- Carries one drive wheel of a tug robot and lets it follow the floor, from 3° down to 3.5° up. Left and right drives are mirror images.
- Datum: the axle's axis at the arm's inner face; x toward the tail, z outward.
- Two 6205 bearings (25 x 52 x 15) carry the axle, whose collar holds them 3 mm apart.
- The gearbox bolts to the inner face: spigot 52 x 3, four M6 threads at ±29, ±29. About 1 mm of shims lies between spigot and bearing.
- Pivot: 250 ahead of the axle and 19 below, on two bushes of 26 mm outside diameter, in a fork from z = -2 to 42.
- An upright M10 rod passes at x = 85, z = 20. A 40 mm spring round it presses down on the arm.
- A sheet wall stands at z = 43.
- Wheel load: 720 N, at worst 1,700 N. Spring: 473 N. The upward stop is a 28 mm sleeve inside the spring.
- 300 a year.

I make one part for both sides by giving it two pivot eyes, 19 mm above and below the axle's line; each side uses whichever lies lower. That makes the outline symmetric, and one program cuts all 300.

It is milled from aluminium plate in three set-ups, one from each face and one on edge for the rod's hole. The bearing and pivot bores are all cut from the inner face and from one zero, because the axle and pivot must stay parallel. At 40 mm thick it holds both bearings and clears the sheet wall by 3 mm. The 52 mm bore ends at a 3 mm lip, against which the outer bearing rests. The gearbox screws' heads sink into counterbores 7 mm deep, clear of the wall.

The tail is 20 mm high. At 1,700 N on the wheel, spring and stop push back with 1,700 x 250 / 335 = 1,270 N; at most 55 mm from the tail's root, that gives 70 N m over 2,667 mm³, or 26 MPa. The rod's hole is 16 mm, since the tilting arm shifts it by up to 2.4 mm.

The part in FreeCAD (millimetres):

```python
"""Swing arm."""

import math

import FreeCAD as App
import Part
from FreeCAD import Vector

ARM_T = 40
ARM_HUB = 38
ARM_WAIST = 28
ARM_TAIL = 10
ARM_END = 106
ARM_LIP = (44, 3)
PIVOT_Y = -250
PIVOT_DROP = 19
PIVOT_BUSH = (26, 15, 32, 1.9)
BEARING = (25, 52, 15)
GEARBOX_SCREWS = [(x, y) for x in (-29, 29) for y in (-29, 29)]
COUNTERBORE = (11, 7)
SPRING_Y = 85
ROD_HOLE = 16
ARM_EYE = ARM_HUB - PIVOT_DROP
UP = Vector(0, 0, 1)
BACK = Vector(0, 1, 0)
CLEAR = {3: 3.4, 4: 4.5, 5: 5.5, 6: 6.6, 8: 9, 10: 11}


def outline(corners):
    """A face through corners (x, y, radius)."""
    points = [Vector(x, y, 0) for x, y, r in corners]
    arcs = []
    for i, p in enumerate(points):
        r = corners[i][2]
        u = (points[i - 1] - p).normalize()
        v = (points[(i + 1) % len(points)] - p).normalize()
        half_angle = u.getAngle(v) / 2
        reach = r / math.tan(half_angle)
        middle = p + (u + v).normalize() * (r / math.sin(half_angle) - r)
        arcs.append((p + u * reach, middle, p + v * reach))
    edges = []
    for i, arc in enumerate(arcs):
        edges.append(Part.LineSegment(arcs[i - 1][2], arc[0]).toShape())
        edges.append(Part.Arc(*arc).toShape())
    return Part.Face(Part.Wire(edges))


def rods(d, starts, way, length):
    return [Part.makeCylinder(d / 2, length, Vector(*p), way) for p in starts]


def turned(profile):
    """A body about z through corners (radius, z)."""
    points = [Vector(r, 0, z) for r, z in profile]
    face = Part.Face(Part.makePolygon(points + points[:1]))
    return face.revolve(Vector(0, 0, 0), UP, 360)


SIDES = (1, -1)


def arm_outline():
    half = [(PIVOT_Y - ARM_EYE, ARM_HUB, ARM_EYE - 1), (PIVOT_Y + 12, ARM_HUB, 40), (PIVOT_Y + 60, ARM_WAIST, 60), (-80, ARM_WAIST, 60), (-ARM_HUB, ARM_HUB, 20),
            (ARM_HUB, ARM_HUB, 10), (ARM_HUB + 6, ARM_TAIL, 10), (ARM_END, ARM_TAIL, 3)]
    return outline([*half, *[(x, -y, r) for x, y, r in reversed(half)]])


ARM_EYES = [(PIVOT_Y, s * PIVOT_DROP, 0) for s in SIDES]  # one arm serves both sides, on whichever eye lies lower

arm = arm_outline().extrude(UP * ARM_T)
seat, lip = BEARING[1] / 2, ARM_T - ARM_LIP[1]
arm = arm.cut(turned([(0, 0), (seat + 0.5, 0), (seat, 0.5), (seat, lip), (ARM_LIP[0] / 2, lip), (ARM_LIP[0] / 2, ARM_T), (0, ARM_T)]))
arm = arm.cut(rods(PIVOT_BUSH[0], ARM_EYES, UP, ARM_T))
arm = arm.makeChamfer(0.5, [e for e in arm.Edges if isinstance(e.Curve, Part.Circle) and abs(e.Curve.Radius - PIVOT_BUSH[0] / 2) < 0.01])
arm = arm.cut(rods(CLEAR[6], [(x, y, 0) for x, y in GEARBOX_SCREWS], UP, ARM_T))
arm = arm.cut(rods(COUNTERBORE[0], [(x, y, ARM_T - COUNTERBORE[1]) for x, y in GEARBOX_SCREWS], UP, COUNTERBORE[1]))
arm = arm.cut(rods(ROD_HOLE, [(SPRING_Y, -ARM_TAIL, ARM_T / 2)], BACK, 2 * ARM_TAIL))

result = arm
Part.show(result)
```
